Design the plate that closes each end of a robot stand's crossbeam and carries an arm. The beam is a 90 mm square steel tube with a 3 mm wall, its axis 3 mm below the arm's axis, and the plate is welded to its end. The arm's base is 80 mm wide, reaches 41 mm above and 55 mm below the arm's axis, and is held by four M5 screws on a 70 mm square centred on that axis, which stand 6 mm out of its back; the outstretched arm loads the joint with up to 75 N m, and 500 plates are needed a year for indoor use.

Weldable S235, laser-cut, suits a flat plate that joins a mild steel tube. At 6 mm thick it gives the M5 screws a thread of 1.2 diameters and takes all of their 6 mm. With 75 N m on two pairs of screws 70 mm apart, each pulls with 75 / 0.07 / 2 = 540 N, which is little for M5.

The screws sit 35 mm from the arm's axis and the tube's inner walls at least 39 mm, so the threads lie just inside the wall and the plate hardly bends between them.

I make the plate 100 mm wide, reaching 55 mm below and 56 mm above the arm's axis. That backs the whole base of the arm. It also leaves a ledge round the tube for a fillet weld: 5 mm at the sides, 7 mm below and 14 mm above. The corners are rounded to 8 mm.

CAD program (build123d, mm):

```python
"""End plate."""

import math
from build123d import *

END_PLATE, END_WIDTH, END_BELOW, END_ABOVE = 6, 100, 55, 56
BASE_BOLTS = 70
SUB = Mode.SUBTRACT
X, Y, Z = Vector(1, 0, 0), Vector(0, 1, 0), Vector(0, 0, 1)


def at(x, y, z, way=Z, x_dir=None):
    """A place whose Z points along way: out of the face, for a hole or a screw."""
    return Location(Plane((x, y, z), x_dir=x_dir, z_dir=way))


def outline(*corners):
    """A face through corners (u, v) or (u, v, radius)."""
    with BuildSketch(mode=Mode.PRIVATE) as sketch:
        Polygon(*(c[:2] for c in corners), align=None)
        for u, v, r in (c for c in corners if len(c) == 3):
            fillet(sketch.vertices().sort_by_distance((u, v, 0))[0], r)
    return sketch.face()


def rectangle(u0, u1, v0, v1, r=0):
    return outline(*((u, v, r) if r else (u, v) for u, v in ((u0, v0), (u1, v0), (u1, v1), (u0, v1))))


def prism(face, axis, start, end):
    """A face drawn in (y, z), (x, z) or (x, y), extruded along X, Y or Z."""
    plane, way = {"X": (Plane.YZ, X), "Y": (Plane.XZ, Y), "Z": (Plane.XY, Z)}[axis]
    return Solid.extrude((plane * face).translate(way * start), way * (end - start))


def slab(face, axis, start, end, mode=Mode.ADD):
    add(prism(face, axis, start, end), mode=mode)


def chamfered(points):
    """A lathe outline of (r, z), where (r, z, c) is a corner broken by c."""
    out = []
    for before, (r, z, *c), after in zip(points[-1:] + points, points, points[1:] + points[:1]):
        for other in (before, after) if c else ():
            step = c[0] / math.dist((r, z), other[:2])
            out.append((r + (other[0] - r) * step, z + (other[1] - z) * step))
        out += [] if c else [(r, z)]
    return out


def revolved(points):
    return Solid.revolve(Face(Wire.make_polygon([(r, 0, z) for r, z in chamfered(points)])), 360, Axis.Z)


def drilled(places, steps, proud=0.5):
    """Holes of the outline steps (r, z), cut down from each place."""
    tool = revolved([(0, proud), (steps[0][0], proud), *steps, *([(0, steps[-1][1])] if steps[-1][0] else [])])
    add([tool.moved(place) for place in places], mode=SUB)


def plain(places, d, depth, proud=0.5):
    drilled(places, [(d / 2, -depth)], proud)


BASE_BOLT_HOLES = [(u * BASE_BOLTS / 2, v * BASE_BOLTS / 2) for u in (-1, 1) for v in (-1, 1)]

with BuildPart() as plate:
    slab(rectangle(-END_WIDTH / 2, END_WIDTH / 2, -END_BELOW, END_ABOVE, 8), "Z", 0, END_PLATE)
    plain([at(u, v, END_PLATE) for u, v in BASE_BOLT_HOLES], 5, END_PLATE + 1)

result = plate.part
```
